A robot's cabinet has a rolled steel skin, 1.5 mm thick, and a screwed-on deck. This part stiffens the skin's top and carries the deck's edge.

Datum: centreline and drive axle; y runs to the rear.
- Inside of the skin: front arc R435.6 centred at y 19.1; sides R2648.5, 278.5 mm out at the widest; flat tail at y 380.5, 347 wide before rounding, with 30 degree bevels; corners R53.5.
- Deck: 4 mm thick, underside 576 mm above the floor, with M4 x 10 countersunk screws at (±254, -279), (0, -408), (±259, -237), (±270, 0), (±259, 237).
- Button nuts on the tail wall reach up to 569 mm.
- Two deck bars at the same level, 30 mm wide and centred at y -130 and 110, end 250 mm from the centreline.
- Load: up to 500 N along one side.
- Welded cabinet, 120 a year.

The screws want thread, and the button nuts leave 7 mm under the deck. A 5 mm mild steel plate fits between them and gives an M4 screw seven turns. The 10 mm screws pass 4 mm of deck and just come through.

I laser-cut the rim as one closed ring that follows the skin's inner outline, so it also holds the thin skin to shape while it is welded. Separate strips would need the outline set up in the jig each time.

The ring is 22 mm wide all round. Beside the front deck bar there are at least 24.5 mm between skin and bar end, so it passes with 2.5 mm to spare. The screws sit 8 to 10 mm in from the skin, which leaves metal all round each thread.

With 500 N spread over 400 mm and acting 11 mm in, the plate bends at 500 x 11 / (400 x 5²/6) = 3.3 MPa. The nine holes are drilled and tapped in a jig after cutting.

The model, in FreeCAD:

```python
"""Rim. x and y run from the brief's datum; z = 0 is the rim's underside, 571 mm above the floor."""

import FreeCAD as App
import Part
from FreeCAD import Vector
from math import cos, radians, sin, sqrt, tan

WIDTH, NOSE_Y, TAIL_Y = 560, -418, 382
SIDE_R, CORNER_R, CORNER_Y, TAIL_BEVEL = 2650, 55, 333, 30
PLATE_T = 5
SKIN_T = 1.5
RIM_W = 22
DECK_SCREWS_FRONT = [(-254, -279), (254, -279), (0, -408)]
DECK_SCREWS_REAR = [(s * x, y) for x, y in ((259, -237), (270, 0), (259, 237)) for s in (-1, 1)]


def side_x(y, inset=0.0):
    return WIDTH / 2 - SIDE_R + sqrt((SIDE_R - inset) ** 2 - y * y)


TAIL_HALF = side_x(CORNER_Y) - (TAIL_Y - CORNER_Y) / tan(radians(TAIL_BEVEL))
NOSE_R = (side_x(CORNER_Y) ** 2 + (NOSE_Y + CORNER_Y) ** 2) / (-2 * (NOSE_Y + CORNER_Y))


def plan(inset=0.0):
    """A round nose, two crowned sides and a bevelled tail, smaller all round by inset."""
    radius = CORNER_R - inset
    angle = radians(TAIL_BEVEL)
    side = Vector(WIDTH / 2 - SIDE_R, 0, 0)
    nose = Vector(0, NOSE_Y + NOSE_R, 0)
    side_r, nose_r = SIDE_R - CORNER_R, NOSE_R - CORNER_R

    # Centres of the corner arcs on the +x half; they lie CORNER_R inside the outline at any inset
    tail_c = Vector(TAIL_HALF - CORNER_R * tan(angle / 2), TAIL_Y - CORNER_R, 0)
    slope = Vector(cos(angle), -sin(angle), 0)
    w = tail_c - side
    b = w.dot(slope)
    bevel_c = tail_c + slope * (sqrt(b * b - w.dot(w) + side_r ** 2) - b)
    d = (nose - side).Length
    u = (nose - side).normalize()
    a = (d * d + side_r ** 2 - nose_r ** 2) / (2 * d)
    nose_c = side + u * a + Vector(u.y, -u.x, 0) * sqrt(side_r ** 2 - a * a)

    # Each corner arc runs between the outward normals of its two neighbours
    up, out = Vector(0, 1, 0), Vector(sin(angle), cos(angle), 0)
    corners = [
        (tail_c, up, out),
        (bevel_c, out, (bevel_c - side).normalize()),
        (nose_c, (nose_c - side).normalize(), (nose_c - nose).normalize()),
    ]
    halves, tail_ends, nose_ends = [], [], []
    for s in (1, -1):
        arcs = []
        for c, n1, n2 in corners:
            points = [c + n * radius for n in (n1, (n1 + n2).normalize(), n2)]
            arcs.append([Vector(s * p.x, p.y, 0) for p in points])
        # From the tail to the nose
        halves.append([
            Part.Arc(*arcs[0]).toShape(),
            Part.makeLine(arcs[0][2], arcs[1][0]),
            Part.Arc(*arcs[1]).toShape(),
            Part.Arc(arcs[1][2], Vector(s * side_x(0, inset), 0, 0), arcs[2][0]).toShape(),
            Part.Arc(*arcs[2]).toShape(),
        ])
        tail_ends.append(arcs[0][0])
        nose_ends.append(arcs[2][2])
    nose_edge = Part.Arc(nose_ends[0], Vector(0, NOSE_Y + inset, 0), nose_ends[1]).toShape()
    tail_edge = Part.makeLine(tail_ends[1], tail_ends[0])
    return Part.Face(Part.Wire(halves[0] + [nose_edge] + halves[1][::-1] + [tail_edge]))


outer = plan(SKIN_T).extrude(Vector(0, 0, PLATE_T))
inner = plan(SKIN_T + RIM_W).extrude(Vector(0, 0, PLATE_T))
screws = [Part.makeCylinder(4 / 2, PLATE_T, Vector(x, y, 0)) for x, y in DECK_SCREWS_FRONT + DECK_SCREWS_REAR]

result = outer.cut(inner).cut(Part.makeCompound(screws))
Part.show(result)
```
